- Takes a crank's 29-degree swing out through the rear wall of an outdoor switch box, to a lever that moves a locking rod.
- Datum: the box's middle plane; distances run to the rear.
- Driven by a coupling's tang, 9.94 mm thick, from 60 to 70 mm, lying level.
- Runs in a flanged polymer bush, 25 mm bore, from 106 to 127.5 mm. Rain must not pass it, and the shaft must not drift either way.
- The lever lies from 181 to 191 mm and has a 12.3 mm square hole. It points 75.5 degrees anticlockwise from the tang, seen from the front.
- Lever pin and rod, about 0.3 kg at 49.5 mm radius, are moved in some 10 ms.
- The shaft goes in from behind. 600 a year.

It runs bare in a weathered bearing, so it is stainless; and since tang and lever knock on it at every operation, I choose 420 bar bought tempered. It is turned from both ends.

The journal is 24.94 mm. A 30 mm collar outside the bush and a groove for an E-clip inside it are 21.8 mm apart; with the clip's own 0.1 mm of play in its groove, that leaves 0.4 mm of end play on the 21.5 mm bush. An O-ring groove, 21.8 mm across, lies at 118 mm; it squeezes a 2 mm ring to 1.6 mm.

The inner end has a milled slot 10 mm wide and 10 mm deep, with 0.7 mm free behind the tang. The outer end has a 12 mm square, turned to the lever's angle, and an M10 end for a nut. Speeding up 0.3 kg evenly over 29 degrees in 10 ms takes about 7 N m, or 21 MPa in the square; the stop at the end is harder, and the square has ample reserve for it.

The part in CadQuery (millimetres):

```python
"""Interlock shaft. It moves the rod that bars the disconnector while the breaker is closed."""

import cadquery as cq

RUN = 0.06  # play of a running fit, off the shaft
BOX_W = 220
WALL = BOX_W / 2
LEVER_NUT_D = 10
LOCK_GROOVE = (19, 1.85)
SWING = 29
COUPLING_TANG_Y = (60, 70)
TANG_T = 10
END_PLAY = 0.7
SHAFT_D = 25
SLEEVE_L = 16
FRAME_BUSH_L = 21.5
FRAME_FLANGE = (35, 1.5)
LOCK_PIN_ANGLE = 90 - SWING / 2
LOCK_LEVER_Y = 181
LOCK_COLLAR_D = 30
LOCK_SQUARE = 12
LOCK_LEVER_T = 10
LOCK_SEAL_Y = WALL + SLEEVE_L / 2
LOCK_COLLAR_Y = WALL + SLEEVE_L + FRAME_FLANGE[1] + 0.1
LOCK_CLIP_Y = LOCK_COLLAR_Y - FRAME_BUSH_L - 0.3


def steps(start, *lengths, edge=0.5):
    """The half section of a shaft from z = start, each length as (diameter, z of its end), with both ends chamfered."""
    corners, z = [], start
    for d, end in lengths:
        corners += [(d / 2, z), (d / 2, end)]
        z = end
    first, last = corners[0][0], corners[-1][0]
    corners = [(first - edge, start), (first, start + edge), *corners[1:-1], (last, z - edge), (last - edge, z)]
    return cq.Workplane("XZ").polyline([(0, start), *corners, (0, z)]).close()


d, end = SHAFT_D - RUN, LOCK_LEVER_Y + LOCK_LEVER_T
shaft = steps(
    COUPLING_TANG_Y[0] + END_PLAY,
    (d, LOCK_CLIP_Y - LOCK_GROOVE[1]),
    (LOCK_GROOVE[0], LOCK_CLIP_Y),
    (d, LOCK_SEAL_Y - 1.4),
    (21.8, LOCK_SEAL_Y + 1.4),
    (d, LOCK_COLLAR_Y),
    (LOCK_COLLAR_D, LOCK_COLLAR_Y + 4),
    (22, LOCK_LEVER_Y),
    (16.5, end - 0.5),
    (LEVER_NUT_D, end + 12),
).revolve(360, (0, 0, 0), (0, 1, 0))

coupling_slot = (
    cq.Workplane("XY", origin=(0, 0, COUPLING_TANG_Y[1] + END_PLAY))
    .rect(SHAFT_D, TANG_T)
    .extrude(-SHAFT_D)
)

# Flats milled on the shaft: a square
flats = (
    cq.Workplane("XY", origin=(0, 0, LOCK_LEVER_Y))
    .rect(60, 60)
    .rect(LOCK_SQUARE, LOCK_SQUARE)
    .extrude(LOCK_LEVER_T - 0.5)
    .rotate((0, 0, 0), (0, 0, 1), -LOCK_PIN_ANGLE)
)

result = shaft.cut(coupling_slot).cut(flats)
```
